When a car door latch is released, its claw must swing open by itself. Design the spring that does it.

Depths are from the rear face of a plastic web; angles are about the claw's pivot, opening turn positive.

- Pivot: 8 mm diameter. Room for the body of the spring: 9.5 mm deep, up to a steel plate.
- The claw lies beyond the web, 3 to 8 mm in front of its rear face. It offers a radial face at -109° when latched.
- The way through the web is a curved slot 2.4 mm wide at 13.5 mm radius.
- Fixed support: a 4 mm post behind the web, 13.8 mm from the axis at +113°.
- Beside the spring stands the 2 mm plastic wall of the striker's channel, as deep as the room. Its near side is 7 mm from the axis, towards 0°, and ends in a square corner 9.9 mm from the axis at -45°.
- The claw opens 58° and can overrun 10° the other way.
- At least 20 Nmm must remain when open.
- 100,000 cycles in water and grease, -40 to +80 °C. 200,000 a year.

A torsion spring round the pivot uses room that is free anyway. It is coiled from 1.2 mm stainless 301 wire, since the chamber is wet, and stress relieved.

The coil has a mean diameter of 10.2 mm, which leaves 0.5 mm all round the pivot. Its 6.3 turns at 1.26 mm pitch stand 9.1 mm high in the 9.5 mm room, and the turns do not rub. The rate is about 1.6 Nmm per degree. Wound 75° when latched, it still has 17° when open, about 27 Nmm. At full overrun it carries 137 Nmm, or about 810 MPa in bending.

The working leg runs out to 13.5 mm and then turns forward 6.8 mm. This hook passes through the web's slot and overlaps the claw by 2.9 mm. The other leg is straight, 13 mm long, and lies against the post.

A straight working leg meets the corner of the channel's wall at about 53°. It lacks 0.7 mm of room to reach 58°, and over the last 5° the claw gets no torque where 20 Nmm is asked. The working leg therefore leaves the coil 10° further round, and 8 mm on, 4 mm short of the hook, it bends outwards by 31°. At 58°, measured from the axis square to the part of the leg next to the coil, the leg's outer side lies at 5.83 mm and the corner at 6.52 mm, so the leg clears it by 0.7 mm.

The model, in CadQuery, has only the spring:

```python
"""Claw spring, drawn as it lies when latched, wound up by 75°.

Free, it is coiled through 2195° instead of 2270°, at 10.55 mm mean diameter.
The origin is on the pivot's axis, 0.9 mm behind the web's rear face, with z towards the claw.
Turned by -53.7° about z, the model lies at the brief's angles.
"""

from math import cos, radians, sin
import cadquery as cq


def turned(x, y, angle, about=(0, 0)):
    c, s = cos(radians(angle)), sin(radians(angle))
    return about[0] + x * c - y * s, about[1] + x * s + y * c


def polar(r, angle, about=(0, 0)):
    return turned(r, 0, angle, about)


SPRING_BEND = 1.8
HOOK_R = 13.5
# To pass the wall's corner, the working leg leaves the coil 10° further round than a straight one, and bends 8 mm on
FURTHER, KNEE = 10, 8

wire, r, wound, hook, rest, pitch = 1.2, 5.1, 6 * 360 + 100 + FURTHER, 6.8, 13, 1.26

length = (HOOK_R**2 - r**2) ** 0.5
up = cq.Vector(0, 0, 1)
foot = cq.Vector(*turned(r, -length, FURTHER), 0)  # below the hook
knee = cq.Vector(r, -KNEE, 0)
out = (foot - knee).normalized()
cut = SPRING_BEND * (1 + out.y) / out.x  # from the knee to either end of its arc
tip, hook_start, hook_end = foot + up * hook, foot + up * SPRING_BEND, foot - out * SPRING_BEND
knee_start, knee_end = knee + out * cut, cq.Vector(r, cut - KNEE, 0)
leg = [
    cq.Edge.makeLine(tip, hook_start),
    cq.Edge.makeTangentArc(hook_start, up * -1, hook_end),
    cq.Edge.makeLine(hook_end, knee_start),
    cq.Edge.makeTangentArc(knee_start, out * -1, knee_end),
    cq.Edge.makeLine(knee_end, cq.Vector(r, 0, 0)),
]

low = -pitch * wound / 360
shares = [k / (wound // 30) for k in range(wound // 30 + 1)]
coil = cq.Edge.makeSpline(
    [cq.Vector(*polar(r, wound * k), low * k) for k in shares],
    tangents=[cq.Vector(0, 1, 0), cq.Vector(*polar(1, wound + 90), 0)],
    parameters=[r * radians(wound) * k for k in shares],
    scale=False,
)
tail = cq.Edge.makeLine(coil.endPoint(), cq.Vector(*turned(r, rest, wound), low))

path = cq.Wire.assembleEdges([*leg, coil, tail])

result = (
    cq.Workplane(cq.Plane(origin=tip.toTuple(), xDir=(1, 0, 0), normal=(0, 0, -1)))
    .circle(wire / 2)
    .sweep(path, transition="transformed")
)
```
